- Outer shell of the carrying loop on a pool robot. A stiff inner liner, which the fingers hold, closes it from below.
- Datum: centre of the robot, pool floor z 0, loop along x.
- Stands on two level shelves of the turret at z 134. Screws of 3.5 mm come up through them at (±67, ±8.5), with 13.5 mm to bite.
- Seam with the liner, in x and z: (±63.8, 146), (±60.5, 160), (±57.7, 168.7), (±51.5, 176.4), (0, 181.1).
- Load: 80 N upward when the full robot is lifted. The liner passes it to the shell's inside between x −55 and 55.
- Height limit: z 210.
- Sun, chlorinated water, wet hands; 30,000 a year.

This is the most exposed piece and the one the hand closes round, so it is moulded in ASA, which keeps its colour and toughness in the sun. Making it as an open shell, with the liner below, avoids a thick solid loop that would sink. The wall is 2.5 mm, and the mould parts along the seam.

The top lies at z 186, about 5 mm above the seam, and is 35 mm wide for a comfortable hold. From there the legs widen toward the feet, which spreads the pull and steadies the loop sideways.

The 80 N reach the turret through four screws, 20 N each. Every screw has its own boss inside a leg, with a 2.8 mm pilot hole, and a 1.4 mm web ties the boss to the outer wall so that it cannot lean. The bosses end flush with the feet at z 134, so the screws pull them hard onto the shelves.

The model, in CadQuery:

```python
"""Handle."""

import math
import cadquery as cq

SKIN = 2.5  # turret, handle and small mouldings
DRAFT = math.tan(math.radians(1))
BIG_BOSS = 7.4
BIG_PILOT = 2.8
FOOT_Z = 134
HANDLE_SCREW = (67, 8.5)
HANDLE = [
    (77.3, 130, 20, 130, 36, 61, 1.38, 2),
    (76.3, 136, 21, 136, 33, 53, 1.43, 2),
    (75.5, 140.5, 24, 140.5, 30, 43, 1.55, 2),
    (74.7, 144.5, 31, 144.5, 23, 32, 1.8, 2),
    (73.7, 148.5, 39, 148.5, 17, 26.5, 2, 2.1),
    (72.3, 153, 48, 152.5, 13, 24, 2.15, 2.3),
    (69.5, 161, 54, 159, 10, 22.5, 2.2, 2.6),
    (64.5, 171.5, 54, 167, 7.5, 20.5, 2.3, 2.7),
    (55.5, 180.5, 49, 174, 6, 19, 2.3, 2.7),
    (41, 184.5, 40, 176.5, 5.3, 18, 2.3, 2.7),
    (21, 185.7, 21, 177.7, 5.3, 17.5, 2.3, 2.7),
    (0, 186, 0, 178, 5.3, 17.5, 2.3, 2.7),
]
SPANS = 10  # of the spline round one side
HANDLE_SEAM = [(68, 126), (63.8, 146), (60.5, 160), (57.7, 168.7), (51.5, 176.4), (40.5, 179.6), (21, 180.8), (0, 181.1)]  # between handle and grip


def post(x, y, d, root, tip):
    """A drafted boss, d across at its tip, hanging from its root."""
    return cq.Solid.makeCone(d / 2 + DRAFT * (root - tip), d / 2, root - tip, cq.Vector(x, y, root), cq.Vector(0, 0, -1))


def pilot(x, y, d, mouth, floor):
    """A screw's pilot hole with half a degree of draft, d across 6 deep."""
    deep = floor - mouth
    return cq.Solid.makeCone(d / 2 + 0.07, d / 2 + 0.06 - 0.01 * deep, deep + 1, cq.Vector(x, y, mouth - 1), cq.Vector(0, 0, 1))


def block(x, y, length, width, root, tip):
    """A drafted rib centred on x, y, of the given size at its tip, hanging from its root."""
    grow = 2 * DRAFT * (root - tip)
    plane = cq.Plane(origin=(x, y, root), xDir=(1, 0, 0), normal=(0, 0, -1))
    return cq.Workplane(plane).rect(length + grow, width + grow).extrude(root - tip, taper=1)


def even(rows, count, steps):
    """Rows at even steps, on curves that pass through the given ones and never overshoot them."""
    rates = [[(v - u) / h for u, v in zip(a, b)] for a, b, h in zip(rows, rows[1:], steps)]
    slopes = [rates[0], *([2 * p * q / (p + q) if p * q > 0 else 0 for p, q in zip(a, b)] for a, b in zip(rates, rates[1:])), rates[-1]]
    for i in range(count):
        s, k = i * sum(steps) / (count - 1), 0
        while k < len(steps) - 1 and s > steps[k]:
            s, k = s - steps[k], k + 1
        t, h = s / steps[k], steps[k]
        yield [(1 + 2 * t) * (1 - t) ** 2 * a + t * (1 - t) ** 2 * h * p + t * t * (3 - 2 * t) * b + t * t * (t - 1) * h * q for a, b, p, q in zip(rows[k], rows[k + 1], slopes[k], slopes[k + 1])]


def corners(x, y):
    return [(sx * x, sy * y) for sy in (1, -1) for sx in (1, -1)]


def handle_section(xo, zo, xi, zi, widest, half, n_out, n_in, inset):
    across = cq.Vector(xi - xo, 0, zi - zo)
    outer = cq.Vector(xo, 0, zo - 0.8 * inset * min(max((168 - zo) / 16, 0), 1))  # the feet's roofs keep their wall
    fine = []
    for k in range(201):
        angle = math.radians(0.9 * k)
        c, s = math.cos(angle), math.sin(angle)
        n, reach = (n_out, widest - inset) if c > 0 else (n_in, across.Length - widest - inset)
        fine.append((widest - math.copysign(abs(c) ** (2 / n), c) * reach, abs(s) ** (2 / n) * (half - 1.15 * inset) * (k < 200)))
    run = [0]
    for a, b in zip(fine, fine[1:]):
        run.append(run[-1] + math.dist(a, b))
    marks, i = [fine[0]], 0
    for k in range(1, SPANS):
        at = run[-1] * k / SPANS
        while run[i + 1] <= at:
            i += 1
        marks.append(tuple(u + (v - u) * (at - run[i]) / (run[i + 1] - run[i]) for u, v in zip(fine[i], fine[i + 1])))
    marks.append(fine[-1])
    ways = [cq.Vector(0, s * run[-1] / SPANS, 0) for s in (1, -1)]
    points = [outer + across.normalized() * d + cq.Vector(0, y, 0) for d, y in marks]
    side = cq.Edge.makeSpline(points, tangents=ways, parameters=list(range(SPANS + 1)), scale=False)
    return cq.Wire.assembleEdges([side, side.mirror("XZ")])


def handle_body(inset):
    rows = [*HANDLE, *[(-r[0], r[1], -r[2], *r[3:]) for r in HANDLE[-2::-1]]]
    steps = [math.dist(a[:2], b[:2]) + math.dist(a[2:4], b[2:4]) + abs(a[5] - b[5]) for a, b in zip(rows, rows[1:])]
    return cq.Workplane(obj=cq.Solid.makeLoft([handle_section(*row, inset) for row in even(rows, 31, steps)]))


def under_seam():
    """All that lies inside the seam between handle and grip."""
    points = [*HANDLE_SEAM, *[(-x, z) for x, z in HANDLE_SEAM[-2::-1]]]
    return cq.Workplane("XZ", origin=(0, 70, 0)).spline(points).close().extrude(140)


handle = handle_body(0).cut(under_seam()).cut(handle_body(SKIN))

# screw bosses, each tied to the leg by a web
mid_wall = handle_body(SKIN / 2)
for x, y in corners(*HANDLE_SCREW):
    web = block(1.1 * x, y, 0.2 * abs(x), 1.4, FOOT_Z + 35, FOOT_Z + 1)
    boss = cq.Workplane(obj=post(x, y, BIG_BOSS - 1, FOOT_Z + 45, FOOT_Z)).union(web)
    handle = handle.union(boss.intersect(mid_wall))

# cored up to the wall
core_limit = handle_body(0.65 * SKIN)
for x, y in corners(*HANDLE_SCREW)[1::2]:
    core = cq.Workplane(obj=pilot(x, y, BIG_PILOT, FOOT_Z, FOOT_Z + 32)).intersect(core_limit)
    handle = handle.cut(core).cut(core.rotate((0, 0, 0), (0, 0, 1), 180))

below_foot = cq.Workplane("XY", origin=(0, 0, FOOT_Z - 20)).box(200, 160, 20, centered=(True, True, False))
handle = handle.cut(below_foot)

result = handle
```
